The cross member at the back of a therapy cycle joins the frame to the wheels, houses a motor and serves as counterweight. Positions are from its middle, right positive; angles rise from horizontal-forward.

- Passes through 130.2 mm holes in two 2 mm steel side sheets, 60 mm apart outside.
- End closures: spigots 124.8 mm across, 20 mm long, with collars bearing at ±250. Three M5 radial screws each, at ±238 and -35, 85 and 205°.
- A motor mount 116.4 mm across slides in from the right with 0.8 mm radial play. M5 screws at +44 and 20, 45 and 70°.
- An equipment tray needs one M5 screw at -134, -35°.
- A 19 mm belt leaves the middle at 46 to 50° and is fitted by hand.
- Cable grommet for a 20 mm hole: middle, -42°.
- Fan air, 38 m³/h, leaves near -200, away from the belt.
- Mass at least 7.5 kg.
- 500 a year.

The side sheets set the outside at 130 mm, and the motor mount with its play sets the bore at 118 mm. That leaves a 6 mm wall, far more than the wheels need but right for a counterweight: 2,337 mm² × 500 mm of steel is 9.2 kg, and the openings take less than 1 kg.

I saw it from cold-drawn seamless S235 tube, which welds readily to the side sheets and has no bead inside to stop the motor mount. Such tube can come about 0.7 mm over size on the outside, and would then not enter the 130.2 mm holes: whatever stands over 130 mm must be turned off along the whole length before the sheets go on. Both ends are bored to 125 mm for 21 mm, so the spigots enter with 0.2 mm of play. A short taper leads from there to the raw bore, which needs no machining.

The belt's window is centred at 35°, 104 mm across and 46 mm along the tube, so that fingers can reach in and lay the belt on the pinion. Five slots of 48 by 6 mm opposite it, at -200, let the fan's air out. The M5 screws pass 5.5 mm holes.

The part in CadQuery (millimetres):

```python
"""Rear tube. The belt's window faces +z."""

import math
import cadquery as cq

SIDES = -1, 1


def sin(angle):
    return math.sin(math.radians(angle))


def cos(angle):
    return math.cos(math.radians(angle))


CLEAR = {3: 3.4, 4: 4.5, 5: 5.5, 6: 6.6, 8: 9, 10: 11}
TUBE_D, TUBE_WALL, TUBE_HALF = 130, 6, 250  # its heavy wall keeps the centre of mass well behind the front feet
BELT_WINDOW, WINDOW_ANGLE = (104, 46, 10), 35
TUBE_SCREW_ANGLE, END_SCREW_Y, FLANGE_SCREW_Y, TRAY_SCREW_Y = -35, 238, 44, 134
LEAD_ANGLE = -42
LEAD_HOLE_D = 20
END_SEAT_D = 125
END_SPIGOT = 230
END_CHAMFER = 0.5
TUBE_SEAT = [
    (END_SEAT_D / 2 + END_CHAMFER, TUBE_HALF),
    (END_SEAT_D / 2, TUBE_HALF - END_CHAMFER),
    (END_SEAT_D / 2, END_SPIGOT - 1),
    (TUBE_D / 2 - TUBE_WALL, END_SPIGOT - 5),
]
REAR_TUBE = [(TUBE_D / 2, -TUBE_HALF), (TUBE_D / 2, TUBE_HALF), *TUBE_SEAT, *[(r, -y) for r, y in TUBE_SEAT[::-1]]]
FLANGE_ANGLE = 45
FLANGE_SPREAD = 25
AIR_OUT, AIR_OUT_SLOTS = (48, 6), [(11 * k, -200) for k in range(-2, 3)]  # the fan's air leaves through these, under the back of the tube
TUBE_SCREW_ANGLES = [TUBE_SCREW_ANGLE - 120 * k for k in range(3)]
FLANGE_SCREW_ANGLES = [FLANGE_ANGLE + k * FLANGE_SPREAD for k in (-1, 0, 1)]
TUBE_SCREWS = [*[(side * END_SCREW_Y, angle) for side in SIDES for angle in TUBE_SCREW_ANGLES], *[(FLANGE_SCREW_Y, angle) for angle in FLANGE_SCREW_ANGLES], (-TRAY_SCREW_Y, TUBE_SCREW_ANGLE)]


def drill(at, along, d, depth):
    return cq.Workplane(cq.Plane(origin=at, xDir=(0, 1, 0), normal=along)).circle(d / 2).extrude(depth)


TUBE_HOLES = [((0, y, 0), (sin(WINDOW_ANGLE - angle), 0, cos(WINDOW_ANGLE - angle)), d)
              for y, angle, d in [*[(*screw, CLEAR[5]) for screw in TUBE_SCREWS], (0, LEAD_ANGLE, LEAD_HOLE_D)]]

width, height, radius = BELT_WINDOW
window = cq.Workplane("XY").rect(width, height).extrude(TUBE_D).edges("|Z").fillet(radius)
air_out = cq.Workplane("XY").pushPoints(AIR_OUT_SLOTS).slot2D(*AIR_OUT, angle=90).extrude(-TUBE_D)

tube = (
    cq.Workplane("XY")
    .polyline(REAR_TUBE)
    .close()
    .revolve(360, (0, 0, 0), (0, 1, 0))
    .cut(window)
    .cut(air_out)
)
for at, way, d in TUBE_HOLES:
    tube = tube.cut(drill(at, way, d, TUBE_D))

result = tube
```
